This is the door panel of a toy safe, carrying a dial lock and a key lock. Datum: its front face, at the centre of the opening.

- Opening: 93.4 × 153.4 mm; visible gap at most 1.5 mm.
- Rest strip: front 4.0 mm back, from the opening's left edge to 42.5 mm left.
- Hinge pins: 2.6 mm thick, 37 mm long, upright, 43.8 mm right and 1.5 mm in front, centred 43 mm up and down. On each, the frame's knuckles fill −9.9 to 0.1 and 11.1 to 21.1 mm from the pin's centre. Pins go in by hand and must not drop out.
- Dial spindle: 6 mm, 23 mm left, 18 mm up. Its bezel has two tabs, 3 × 0.38 mm, 17.3 mm above and below the spindle.
- Key lock: 16 mm barrel, upright flats 14 mm apart, 23 mm left, 22 mm down.

A 50 N pull at one lock may be held by the other alone. Paint: 0.08 mm a face. 200,000 yearly.

Panel, flanges and hinge knuckles can all come from one blank, so I stamp the door from 0.91 mm DC01 in a progressive die.

At 91 × 151 mm it has a 1.2 mm gap, 1.04 after paint. The flanges are 4 mm deep, so the free one lands on the rest strip, and they stiffen the panel where a pull at one lock twists it against the other, 40 mm away. Slits 1.1 mm wide separate the bends at the corners.

Four knuckles, each 10 mm long, curl forward round a 3.0 mm bore. The notches beside them run right through the flange, so the frame's knuckles have room and the die makes a clean cut. Below the lowest knuckle of each hinge no frame knuckle fills the notch, so I keep the open slot there to 1.4 mm, 1.24 after paint, which is within the 1.5 mm limit on the visible gap and still wider than the sheet is thick. A slot 2.65 mm high, 2.49 after paint, would miss that limit by 1 mm. The lower end of each hinge is pinched after the pin is in.

The lock hole is 16.4 mm with flats 14.4 mm apart, which stops the barrel turning. The spindle gets 6.4 mm and the tabs 3.6 × 1 mm slots. Two groups of five ribs, 0.5 mm high with sloped sides, are pressed into the face.

The part in FreeCAD (millimetres):

```python
"""Door. The face is z = 0, with y up."""

import math

import FreeCAD as App
import Part
from FreeCAD import Vector

COAT = 0.08  # pieces are drawn bare; every play leaves room for this powder film
DOOR_W = 91
DOOR_H = 151
DOOR_T = 0.91
FLANGE = 4
FLANGE_R = 0.8
CORNER_GAP, MITRE_W = 0.15, 1.1  # the folded flanges meet at the corners, with a mitre slit between their bends
RIB_X, RIB_GROUPS, RIBS, RIB_PITCH = 22, (17, -45), 5, 3.4
RIB_L, RIB_H, RIB_ROUND = 17, 0.5, 0.45
RIB_W = 1  # the die needs a flat between the ribs
HINGE_X, HINGE_Z, KNUCKLE_PITCH, KNUCKLE_GAP, RELIEF = 43.8, 43, 10.5, 0.5, 2.4
PIN_D = 2.6
PIN_PLAY = 0.4
CURL = 290
PINCH, PINCH_L = 1, 3  # both ends of each hinge are then pinched, which shuts the pin in
BORE = PIN_D + PIN_PLAY
KNUCKLE, NOTCH_X, HINGE_Y = KNUCKLE_PITCH - KNUCKLE_GAP, HINGE_X - RELIEF, -BORE / 2
HINGES = (HINGE_Z, -HINGE_Z)
LEAF_LIFT = KNUCKLE_GAP - 2 * COAT  # coated, the door rests on each leaf's lower knuckle
DOOR_KNUCKLES = [z + k * KNUCKLE_PITCH for z in HINGES for k in (0.5, -1.5)]
KNUCKLE_SLOT = 1.4  # open below each hinge's lowest knuckle: at most 1.5 may show, and the die needs more than DOOR_T
NOTCHES = [(z - 2 * KNUCKLE_PITCH + KNUCKLE_GAP / 2 - KNUCKLE_SLOT, z + 2 * KNUCKLE_PITCH + KNUCKLE_GAP / 2 + LEAF_LIFT) for z in HINGES]
BRACKET_T = 0.76
LOCK_X, DIAL_Z, KEY_Z = -23, 18, -22
BEZEL_D = 35
BEZEL_T = 0.38
TAB_SLOT = (3.6, 1)
SPINDLE_D = 6
SPINDLE_PLAY = 0.4
BARREL_D = 16
BARREL_FLATS = 14
MOUNT_PLAY = 0.4

O, X, Y, Z = Vector(0, 0, 0), Vector(1, 0, 0), Vector(0, 1, 0), Vector(0, 0, 1)


def curl(centre, bore, t, start, sweep):
    """The section of a hinge knuckle or a bend."""

    def at(r, angle):
        a = math.radians(angle)
        return Vector(centre[0] + r * math.cos(a), 0, centre[1] + r * math.sin(a))

    inner, outer = bore / 2, bore / 2 + t
    middle, end = start + sweep / 2, start + sweep
    return Part.Face(Part.Wire([
        Part.Arc(at(outer, start), at(outer, middle), at(outer, end)).toShape(),
        Part.LineSegment(at(outer, end), at(inner, end)).toShape(),
        Part.Arc(at(inner, end), at(inner, middle), at(inner, start)).toShape(),
        Part.LineSegment(at(inner, start), at(outer, start)).toShape(),
    ]))


def pinch_form(r):
    """The wedge by which a pinch from -y flattens radius r of a knuckle whose upper end is z = 0."""
    wedge = Part.Face(Part.makePolygon([
        Vector(-BORE, -r - PINCH, -2 * PINCH_L),
        Vector(-BORE, PINCH - r, 0),
        Vector(-BORE, -r - PINCH, 0),
        Vector(-BORE, -r - PINCH, -2 * PINCH_L),
    ])).extrude(X * (2 * BORE))
    return wedge.common(Part.makeCylinder(r + BRACKET_T / 2, 2 * PINCH_L, Vector(0, 0, -2 * PINCH_L)))


pinched = True

shoulder = FLANGE_R + DOOR_T

rib_a = (RIB_L - RIB_W) / 2
rib_foot = RIB_W / 2 + RIB_H
rib_body = Part.Face(Part.makePolygon([
    Vector(-rib_a, -rib_foot, 0),
    Vector(-rib_a, rib_foot, 0),
    Vector(-rib_a, RIB_W / 2, RIB_H),
    Vector(-rib_a, -RIB_W / 2, RIB_H),
    Vector(-rib_a, -rib_foot, 0),
])).extrude(X * (2 * rib_a))
rib_end = (
    Part.makeCone(rib_foot, RIB_W / 2, RIB_H, O, Z, 180)
    .rotated(O, Z, -90)
    .translated(Vector(rib_a, 0, 0))
)
rib = rib_body.multiFuse([rib_end, rib_end.rotated(O, Z, 180)]).removeSplitter()
rib = rib.makeFillet(RIB_ROUND, [e for e in rib.Edges if e.BoundBox.ZMin > RIB_H / 2])

mitre_a, mitre_r = math.sqrt(2) * shoulder, MITRE_W / 2
mitre = Part.Face(Part.Wire([
    Part.LineSegment(Vector(-mitre_a, -mitre_r, 0), Vector(mitre_a, -mitre_r, 0)).toShape(),
    Part.Arc(Vector(mitre_a, -mitre_r, 0), Vector(mitre_a + mitre_r, 0, 0), Vector(mitre_a, mitre_r, 0)).toShape(),
    Part.LineSegment(Vector(mitre_a, mitre_r, 0), Vector(-mitre_a, mitre_r, 0)).toShape(),
    Part.Arc(Vector(-mitre_a, mitre_r, 0), Vector(-mitre_a - mitre_r, 0, 0), Vector(-mitre_a, -mitre_r, 0)).toShape(),
])).extrude(Vector(0, 0, -DOOR_T - FLANGE_R / 2))
mitres = [
    mitre.rotated(O, Z, 45 * i * j).translated(Vector(i * DOOR_W / 2, j * DOOR_H / 2, 0))
    for i in (1, -1)
    for j in (1, -1)
]

door = Part.makeBox(
    DOOR_W - 2 * shoulder,
    DOOR_H - 2 * shoulder,
    DOOR_T,
    Vector(shoulder - DOOR_W / 2, shoulder - DOOR_H / 2, -DOOR_T),
)
for turn, across, along in ((0, DOOR_W, DOOR_H), (90, DOOR_H, DOOR_W)):
    half = along / 2 - DOOR_T - CORNER_GAP
    bend = (
        curl((across / 2 - shoulder, -shoulder), 2 * FLANGE_R, DOOR_T, 0, 90)
        .translated(Vector(0, -half, 0))
        .extrude(Y * (2 * half))
    )
    flange = bend.fuse(
        Part.makeBox(DOOR_T, 2 * half, FLANGE - shoulder, Vector(across / 2 - DOOR_T, -half, -FLANGE))
    )
    door = door.fuse(flange.rotated(O, Z, turn)).fuse(flange.rotated(O, Z, turn + 180))
door = door.cut(mitres)

for low, high in NOTCHES:
    door = door.cut(Part.makeBox(DOOR_W / 2, high - low, 2 * FLANGE, Vector(NOTCH_X, low, -FLANGE)))
for z in DOOR_KNUCKLES:
    knuckle = (
        curl((HINGE_X, -HINGE_Y), BORE, DOOR_T, -90, CURL)
        .translated(Vector(0, z - KNUCKLE / 2, 0))
        .extrude(Y * KNUCKLE)
    )
    leaf = Part.makeBox(HINGE_X - NOTCH_X, KNUCKLE, DOOR_T, Vector(NOTCH_X, z - KNUCKLE / 2, -DOOR_T))
    door = door.fuse(knuckle.fuse(leaf))
door = door.removeSplitter()
if pinched:
    for z in DOOR_KNUCKLES[1::2]:
        inside, outside = [
            pinch_form(r)
            .rotated(O, Z, 180)
            .rotated(O, X, 90)
            .translated(Vector(HINGE_X, z - KNUCKLE / 2, -HINGE_Y))
            for r in (BORE / 2, BORE / 2 + DOOR_T)
        ]
        door = door.fuse(inside).cut(outside)

for z in RIB_GROUPS:
    ribs = [rib.translated(Vector(RIB_X, z + (i - (RIBS - 1) / 2) * RIB_PITCH, 0)) for i in range(RIBS)]
    door = door.fuse(ribs).cut([r.translated(Vector(0, 0, -DOOR_T)) for r in ribs])

barrel_hole = Part.makeCylinder(
    (BARREL_D + MOUNT_PLAY) / 2, DOOR_T, Vector(LOCK_X, KEY_Z, -DOOR_T)
).common(
    Part.makeBox(
        BARREL_FLATS + MOUNT_PLAY,
        2 * BARREL_D,
        DOOR_T,
        Vector(LOCK_X - (BARREL_FLATS + MOUNT_PLAY) / 2, KEY_Z - BARREL_D, -DOOR_T),
    )
)
dial_holes = [Part.makeCylinder((SPINDLE_D + SPINDLE_PLAY) / 2, DOOR_T, Vector(LOCK_X, DIAL_Z, -DOOR_T))]
for side in (-1, 1):
    tab_y = DIAL_Z + side * (BEZEL_D - BEZEL_T) / 2
    dial_holes.append(
        Part.makeBox(*TAB_SLOT, DOOR_T, Vector(LOCK_X - TAB_SLOT[0] / 2, tab_y - TAB_SLOT[1] / 2, -DOOR_T))
    )
door = door.cut(barrel_hole).cut(dial_holes)

result = door.removeSplitter()
Part.show(result)
```
